An air pump breathes through a hole in its side, inside a box with some lint in it. A sheet of filter felt will cover the hole; this part carries the felt.

- Pump head: a cylinder 27 mm across and 27 mm long
- Intake: a 2 mm hole, 6 mm from the head's front end, at the top
- Flow 2.5 l/min; air speed through the felt 0.35 m/s at most
- The felt is 0.5 mm thick
- The box's lid is 2 mm above the top of the head
- All the air must pass through the felt
- Felt and carrier are renewed together, by hand
- 20 a year, plus spares

Felt laid straight on the head would breathe only through the 2 mm over the hole. It has to stand off, with a sealed rim all round.

A frame of double-sided foam tape does both: it sticks to the curved head, the felt sticks to it, and the two peel off together. At 1 mm thick, with 0.5 mm of felt on top, it leaves 0.5 mm under the lid.

The opening is 14 mm along the head and 10 mm round it, or 140 mm². At 2.5 l/min, which is 42 cm³/s, the air passes at 0.3 m/s. A rim 3 mm wide gives the adhesive its seal, so the frame measures 20 by 16 mm. The foam must have closed cells, or air would pass through the rim itself and miss the felt.

It starts 1 mm from the head's front end. The opening then runs from 4 to 18 mm and takes in the whole intake hole at 6 mm. The frame is a flat rectangle with a window, and bends to the head as it is stuck on.

The part in build123d (millimetres):

```python
"""Filter frame. Double-sided foam tape round the pressure pump's intake. It holds the felt off the hole, so that the air passes 140 mm2 of it, at 0.3 m/s.
Drawn bent, as it lies on the head: the origin is on the head's axis, 11 mm from its front end, with x up and z along the head."""

from itertools import pairwise
from math import copysign, cos, degrees, radians, sin
from build123d import *

PUMP_D = 27
FILTER_L = 20
FILTER_ARC = 16
FILTER_RIM = 3
FRAME_T = 1


def polar(r, angle):
    return Vector(r * cos(radians(angle)), r * sin(radians(angle)))


def tape(arcs, thick, wide):
    with BuildPart() as part:
        with BuildSketch():
            with BuildLine():
                sides = [[[centre + polar(r + way * copysign(thick / 2, sweep), start + sweep * f) for f in (0, 0.5, 1)] for centre, r, start, sweep in arcs] for way in (1, -1)]
                for side in sides:
                    for points in side:
                        ThreePointArc(*points)
                    for before, after in pairwise(side):
                        Line(before[-1], after[0])
                Line(sides[0][0][0], sides[1][0][0])
                Line(sides[0][-1][-1], sides[1][-1][-1])
            make_face()
        extrude(amount=wide / 2, both=True)
    return part.part


def filter_way(lift, thick, long=FILTER_ARC):
    """Over the top of the pressure pump's head; long is measured on the frame."""
    sweep = degrees(long / (PUMP_D / 2 + FRAME_T / 2))
    return [(Vector(), PUMP_D / 2 + lift + thick / 2 + 0.02, -sweep / 2, sweep)]


opening = tape(filter_way(-FRAME_T, 3 * FRAME_T, FILTER_ARC - 2 * FILTER_RIM), 3 * FRAME_T, FILTER_L - 2 * FILTER_RIM)
blank = tape(filter_way(0, FRAME_T), FRAME_T, FILTER_L)
with BuildPart() as frame:
    add(blank)
    add(opening, mode=Mode.SUBTRACT)

result = frame.part
```
